Your plate closes the belt side of a planer's drum chamber and holds the drum's 6201 bearing (12 x 32 x 10 mm), which also fixes the drum axially.

Positions are (x back, height above sole). Depths run outward from the frame's machined face.

- Drum axis (213, 28); bearing from 1 to 11. A 17 mm pulley hub follows, with a 26 mm rim from 14.
- Blades sweep a 28 mm radius up to 0.3 short of the face.
- Frame opening: x 177 to 246, up to 54.
- Dowels, 4 mm, 6 proud: (170, 27), (254, 31.5).
- M4 threads: (170, 8.5), (170, 45.5), (254, 17), (254, 46).
- The belt cover sits at 13, with an M5 screw at (232.5, 33) from 28.5 and a 4 mm pin at (187.5, 24). The nearer belt run passes 7.9 from that screw's axis.

Stay below 55 and ahead of x 261; uncut wood stands 2 high. The belt drives with 59 N, plus its tension. We make 12,000 a year.

Die-cast aluminium A380 gives the box shape cheaply, and one milling set-up cuts the back face, the bearing's seat and the dowel holes, so the axis is true to the frame.

The seat is 31.98 mm, a press fit, with a chamfer to start the ring. A 2 mm shoulder backs the bearing on the outside, and its opening of about 24 mm lets the pulley's hub through. One dowel has a round hole and the other a slot 5 mm long, which takes up the error in their distance.

The plate is 13 mm deep with 2.5 mm walls, and ribs run from bearing and screw bosses to the edges. Its lower edge is at 2.5, just above uncut wood. A way 63 mm wide and 1 mm deep in the back clears the blades' ends.

For the belt cover, a post 8.5 mm across rises 15.5 mm between the belt's runs and is tapped M5. The pin is pressed in beside the drum.

CAD program (CadQuery, mm):

```python
"""Bearing plate."""

import math
import cadquery as cq

SHELL = 2.5
STOCK = 0.5
SOLE = 85
RELIEF = 2.5
CHEEK = 98
LEDGE = 54
PLATE_END = 260
PIN_GRIP = 0.03  # reamed so much under an ISO 2338 m6 pin
CUT_R = 28
DRUM = (213, CUT_R)
B6201 = (12, 32, 10)
NEAR_SEAT, LEAD_IN = B6201[1] - 0.02, 0.5  # N7 for the 6201
NEAR_BEARING = 86
PULLEY_Z = NEAR_BEARING + B6201[2]
PLATE = [(164, RELIEF, 2), (250, RELIEF, 4), (PLATE_END, 11, 4), (PLATE_END, LEDGE + 0.5, 2), (164, LEDGE + 0.5, 2)]
PLATE_SCREWS, PLATE_SEAT, DOWELS = [(170, 8.5), (170, 45.5), (254, 17), (254, 46)], 9.5, [(170, 27), (254, 31.5)]
DOWEL_SLOT, BLADE_WAY = (5, 4.02), 63  # the way for the blades' ends lies level with the bearing
BELT_COVER_H, BELT_SCREW, BELT_PIN = 23, (232.5, 33), (187.5, 24)


def tan(degrees):
    return math.tan(math.radians(degrees))


def outline(corners, inset=0, z=0):
    """The convex outline of corners (x, y, radius) at height z, its sides moved in by inset."""
    points = [cq.Vector(x, y, z) for x, y, _ in corners]
    ways = [(b - a).normalized() for a, b in zip(points, points[1:] + points[:1])]
    turns = []
    for k, (_, _, r) in enumerate(corners):
        a, b = ways[k - 1], ways[k]
        p = points[k] + (b - a) * (inset / a.cross(b).z)
        r = r and max(r - inset, 0.4 * r)
        t = r * math.tan(a.getAngle(b) / 2)
        turns.append((p - a * t, a, p + b * t, r))
    edges = []
    for (start, way, end, r), following in zip(turns, turns[1:] + turns[:1]):
        if r:
            edges.append(cq.Edge.makeTangentArc(start, way, end))
        edges.append(cq.Edge.makeLine(end, following[0]))
    return cq.Wire.assembleEdges(edges)


def block(corners, z0, z1, draft=1.5, inset=0):
    """The outline at z0, narrowing toward z1."""
    far = inset + abs(z1 - z0) * tan(draft)
    return cq.Solid.makeLoft([outline(corners, inset, z0), outline(corners, far, z1)], True)


def peg(at, d, z0, z1, draft=1.5):
    """A round boss or hole, d across at z0, narrowing toward z1."""
    h = abs(z1 - z0)
    return cq.Solid.makeCone(d / 2, d / 2 - h * tan(draft), h, cq.Vector(*at, z0), cq.Vector(0, 0, z1 - z0))


def rib(a, b, t, tip, root, draft=1):
    """A rib from a to b, t thick at the height of its tip."""
    run = cq.Vector(*b) - cq.Vector(*a)
    corners = [(0, -t / 2, 0), (run.Length, -t / 2, 0), (run.Length, t / 2, 0), (0, t / 2, 0)]
    angle = math.degrees(math.atan2(run.y, run.x))
    return block(corners, tip, root, -draft).moved(cq.Location((*a, 0), (0, 0, 1), angle))


def lead_in(at, d, z):
    """The chamfer at the mouth of a bore that runs up from z."""
    return peg(at, d + 2 * LEAD_IN, z, z + 2 * LEAD_IN, 45)


PLATE_H, BELT_BOSS = CHEEK - SOLE, BELT_COVER_H - 7.5


def plate_outside():
    plate = cq.Workplane(obj=block(PLATE, -STOCK, PLATE_H)).faces(">Z").edges().fillet(1)
    plate = plate.union(peg(BELT_SCREW, 8.5, PLATE_H + BELT_BOSS, PLATE_H - 1, -1))
    for p in PLATE_SCREWS:
        plate = plate.cut(peg(p, 8.8, PLATE_H, PLATE_SEAT, 3))
    return plate.cut(peg(DRUM, 24.3, PLATE_H, PLATE_H - 3, 3))


def plate_casting():
    room = cq.Workplane(obj=block(PLATE, -STOCK, PLATE_H - SHELL, 2, SHELL))
    bosses = [peg(DRUM, 39, -STOCK, PLATE_H, -2), peg(BELT_PIN, 8, 3, PLATE_H, -2), rib((DOWELS[0][0], DRUM[1]), (PLATE_END, DRUM[1]), 2.2, 2, PLATE_H, 2)]
    bosses += [rib((x, y), (x, LEDGE if y > DRUM[1] else RELIEF), 9, -STOCK, PLATE_H, 2) for x, y in PLATE_SCREWS]
    bosses += [peg(p, 11.5, -STOCK, PLATE_H, -2) for p in PLATE_SCREWS] + [peg(p, 9, -STOCK, PLATE_H, -2) for p in DOWELS]
    for boss in bosses:
        room = room.cut(boss)
    room = room.union(peg(DRUM, B6201[1] - 0.8, -STOCK, PULLEY_Z - SOLE - STOCK, 2))
    for p in PLATE_SCREWS:
        room = room.union(peg(p, 5, -STOCK, PLATE_SEAT, 1.5))
    return plate_outside().cut(room)


top = PLATE_H + BELT_BOSS
stock = cq.Workplane("XY", origin=(0, 0, -2 * STOCK)).box(300, 100, 2 * STOCK, centered=False)
blade_way = cq.Workplane("XY", origin=(DRUM[0], 0, 0)).box(BLADE_WAY, 60, NEAR_BEARING - SOLE, centered=(True, False, False))

plate = (
    plate_casting()
    .cut(stock)
    .cut(blade_way)
    .cut(lead_in(DRUM, NEAR_SEAT, NEAR_BEARING - SOLE))
    .pushPoints([DRUM]).circle(NEAR_SEAT / 2).cutBlind(PULLEY_Z - SOLE)
    .pushPoints([BELT_PIN]).circle((4 - PIN_GRIP) / 2).cutBlind(PLATE_H)
    .pushPoints(DOWELS).circle(3.8 / 2).cutBlind(8)
    .pushPoints(DOWELS[:1]).circle(DOWEL_SLOT[1] / 2).cutBlind(7)
    # takes up the error in the dowels' distance
    .pushPoints(DOWELS[1:]).slot2D(*DOWEL_SLOT).cutBlind(7)
)
belt_screw = cq.Workplane("XY", origin=(*BELT_SCREW, top))
plate = plate.cut(belt_screw.circle(5 / 2).extrude(-12))
plate = plate.cut(cq.Workplane("XY", origin=(*BELT_SCREW, top)).circle(4.2 / 2).extrude(-15))

result = plate
```
